A light sheet cover drops over a welded frame and is held by four screws. We want the bracket that links the cover's wall to the frame at each of them, 600 a year.

Take the wall's inner face as x = 0, inward negative, and the frame lug's top as z = 0. The lug reaches from x = -9 to -46. Its M5 thread is at x = -22.5, and the screw is driven from above. The deck's underside is at z = 14.5. Inward of x = -5.5 the deck is cut out, and the plate that fills this opening is off while the screw is driven. The wall is 1.5 mm sheet, painted on its visible side, so nothing may show through.

The frame can be a millimetre out after welding, and the cover still has to be set true to the parts round it. People will lift and lean on the cover: allow 200 N up or down at each bracket.

An angle does it: a foot on the lug and a leg flat against the wall. I cut it from DC01, 3 mm thick and 30 mm wide, and fold it once.

The leg points down, 22 mm below the lug's top, which leaves 19 mm of it flat on the wall for welding. Turned up, it would have only 8.5 mm between its bend and the deck. Spot welds join it to the thin wall. They are made with a broad flat electrode on the visible side, and any mark left there is filled and rubbed down, so that nothing shows once painted.

Lifting is the worst case. With 21 mm from screw to leg, 200 N make 4.2 N m, and in a section of 30 x 3 mm, less the hole, that is about 120 MPa. In 2 mm sheet it would be over 270 MPa, and this steel may yield.

The hole is 7 mm for the M5 screw, which gives 1 mm each way to set the cover true. The foot runs 9 mm past the hole's centre, so the screw's head bears all round.

The model, in OpenSCAD:

```openscad
// Cover tab. Spot welded inside the wall at x = 0; its foot lies on a lug of the frame at z = 0.

$fn = 96;

WIDTH = 500;
SKIN = 1.5;  // sheet of the cover
TAB_HOLE = 7;
COVER_SCREW_AT = [226, 218];
COVER_TAB_W = 30;
COVER_TAB_T = 3;

t = COVER_TAB_T;
screw = COVER_SCREW_AT[0] - WIDTH / 2 + SKIN;
foot_end = screw - 9;
leg_end = -22;
eps = 0.01;

function arc(centre, r, from, to, steps = $fn / 4) =
    [for (i = [0 : steps])
        let (a = from + (to - from) * i / steps)
        centre + r * [cos(a), sin(a)]];

// Section of the sheet; the bend has an inside radius of one thickness.
module section() {
    bend = [-2 * t, -t];
    polygon(concat(
        [[foot_end, t]],
        arc(bend, 2 * t, 90, 0),
        [[0, leg_end], [-t, leg_end]],
        arc(bend, t, 0, 90),
        [[foot_end, 0]]
    ));
}

module tab() {
    difference() {
        rotate([90, 0, 0])
            linear_extrude(COVER_TAB_W, center = true)
                section();
        translate([screw, 0, -eps])
            cylinder(d = TAB_HOLE, h = t + 2 * eps);
    }
}

tab();
```
